Below a running robot's waist, two hip drives and their wiring need a cover against road dirt from beneath. Taking the middle of the hip axis as datum, the drives' jackets have faces 60 mm ahead and behind, and lower corners 72.1 mm from the axis. M5 screw heads underneath reach 74.4 mm. M3 threads wait in the front faces at 47 mm either side, 33 mm down, and in two rear stays at 17 mm either side, 9 mm up, flush with the rear faces. Hose fittings reach down to 18 mm above the axis. The thighs sweep past: stay within 92 mm of the middle down to 20 mm below the axis, narrowing to 78 mm at 46 mm and below. It is shaken at 2.5 g, and it must come off downward. We build 100 a year.

One trough does it, open at the top so that it drops off downward. Its inside is flat at 60 mm front and back, where it lies on the jackets, and rounded below at a 75 mm radius, which clears the lowest screw heads by 0.6 mm.

A hundred a year don't pay for a mould, and the tapered trough with inner ribs prints in one piece of PA12. Walls are 2 mm. The ends are open towards the thighs, so a 2 mm rib near each end stiffens the rounded floor. These ribs also dam it: they stand 15 mm above its lowest line, and in a closed floor rain or leaked coolant would collect to that depth under the drives and their wiring. Two 5 mm holes therefore drain it through that lowest line, 70 mm either side of the middle, just inside the ribs.

Seen from the front, the cover is 180 mm wide down to 20 mm below the axis and then tapers to 152 mm, which leaves the thighs their sweep. Its top edge stops 16 mm above the axis, under the hose fittings. Four M3 screws hold it, two in front and two behind.

CAD program (build123d, mm):

```python
"""Pelvis cover."""

from dataclasses import dataclass, replace
from build123d import *

X = Vector(1, 0, 0)
Y = Vector(0, 1, 0)
Z = Vector(0, 0, 1)
CLEARANCE = {2.5: 2.7, 2.9: 3.4, 3: 3.4, 4: 4.5, 5: 5.5, 6: 6.6, 8: 9}  # ISO 273
COUNTERBORE = {2.9: 6.5, 3: 6.5, 4: 7.8, 5: 9.5, 6: 11}
CAP, BUTTON, SUNK, TAPPING = "ISO4762", "ISO7380", "ISO10642", "TAPPING"  # caps 12.9, the others 10.9; every metric thread is set with medium thread locker


@dataclass(frozen=True)
class Screws:
    """Like screws: where their heads bear, the way they point, and the thickness they pass before the thread."""
    kind: str
    d: float
    length: float
    grip: float
    way: Vector
    points: list

    @property
    def name(self):
        words = {CAP: "Cap screw M", BUTTON: "Button screw M", SUNK: "Countersunk screw M", TAPPING: "Tapping screw "}
        return f"{words[self.kind]}{self.d:g}x{self.length:g}"

    def moved(self, place):
        return replace(self, way=heading(place, self.way), points=[spot(place, p) for p in self.points])


def spot(place, point):
    return (place * Pos(Vector(point))).position


def heading(place, way):
    return spot(place, way) - place.position


def grid(xs, ys, zs):
    return [Vector(x, y, z) for x in xs for y in ys for z in zs]


def both(*sizes):
    return [s * size for size in sizes for s in (-1, 1)]


WALL = 2  # covers
JACKET = 60
PORT_X = 47
APRON_R, APRON = 77, [(90, 16), (90, -20), (76, -46)]  # pelvis cover: radius about the hips; half width and height of its edge, which clears the thighs
APRON_SCREWS = Screws(BUTTON, 3, 8, WALL, -Y, grid(both(PORT_X), [JACKET + WALL], [-33]))
APRON_DRAIN_D, APRON_DRAIN_X = 5, 70  # holes through the floor's lowest line, just inside the end ribs, which dam it
STAY_X = 17
STAY_APRON_SCREWS = Screws(BUTTON, 3, 6, WALL, Y, grid(both(STAY_X), [-JACKET - WALL], [9]))
FOOTED = (Align.CENTER, Align.CENTER, Align.MIN)
CUT = Mode.SUBTRACT


def at_x(x):
    """Sketch plane with Y across and Z up; it extrudes to the right."""
    return Plane.YZ.offset(x)


def outline(plane, corners):
    """A polygon; a third number rounds that corner."""
    with BuildSketch(plane) as sketch:
        Polygon(*[c[:2] for c in corners], align=None)
        for u, v, radius in (c for c in corners if len(c) > 2):
            fillet(sketch.vertices().sort_by_distance((u, v, 0))[0], radius)
    return sketch.sketch


def strip(us, vs):
    return outline(Plane.XY, [(us[0], vs[0]), (us[1], vs[0]), (us[1], vs[1]), (us[0], vs[1])])


def symmetric(corners):
    return [*corners, *((-c[0], *c[1:]) for c in reversed(corners))]


def rods(points, way, d, length, mode=Mode.ADD):
    with Locations(*[Plane(p, z_dir=way) for p in points]):
        Cylinder(d / 2, length, align=FOOTED, mode=mode)


def holes(points, way, d, depth):
    rods(points, way, d, depth, CUT)


def clearance_holes(screws, sunk=0):
    """Holes that screws pass, with counterbores that reach so far back from the heads' seats."""
    holes([p - screws.way * 0.5 for p in screws.points], screws.way, CLEARANCE[screws.d], screws.grip + 1)
    if sunk:
        holes(screws.points, -screws.way, COUNTERBORE[screws.d], sunk)
    if screws.kind == SUNK:
        with Locations(*[Plane(p, z_dir=screws.way) for p in screws.points]):
            Cone(1.12 * screws.d, 0, 1.12 * screws.d, align=FOOTED, mode=CUT)


(half, top), end = APRON[0], APRON[-1][0]
with BuildPart() as cover:
    for wall, mode in ((0, Mode.ADD), (WALL, CUT)):
        with BuildSketch(Plane.YZ):
            Circle(APRON_R - wall)
            add(strip(both(JACKET + WALL - wall), (-APRON_R - 1, top)), mode=Mode.INTERSECT)
        extrude(amount=half, both=True, mode=mode)
    with BuildSketch(at_x(-end), at_x(end - WALL)):  # end ribs
        Circle(APRON_R - WALL / 2)
        add(strip(both(JACKET), (-APRON_R, -JACKET)), mode=Mode.INTERSECT)
    extrude(amount=WALL, dir=X)
    extrude(outline(Plane.XZ, symmetric([*APRON, (end, -APRON_R - 1)])), APRON_R, both=True, mode=Mode.INTERSECT)
    for screws in (APRON_SCREWS, STAY_APRON_SCREWS):
        clearance_holes(screws)
    holes(grid(both(APRON_DRAIN_X), [0], [-APRON_R - 1]), Z, APRON_DRAIN_D, WALL + 2)

result = cover.part
```
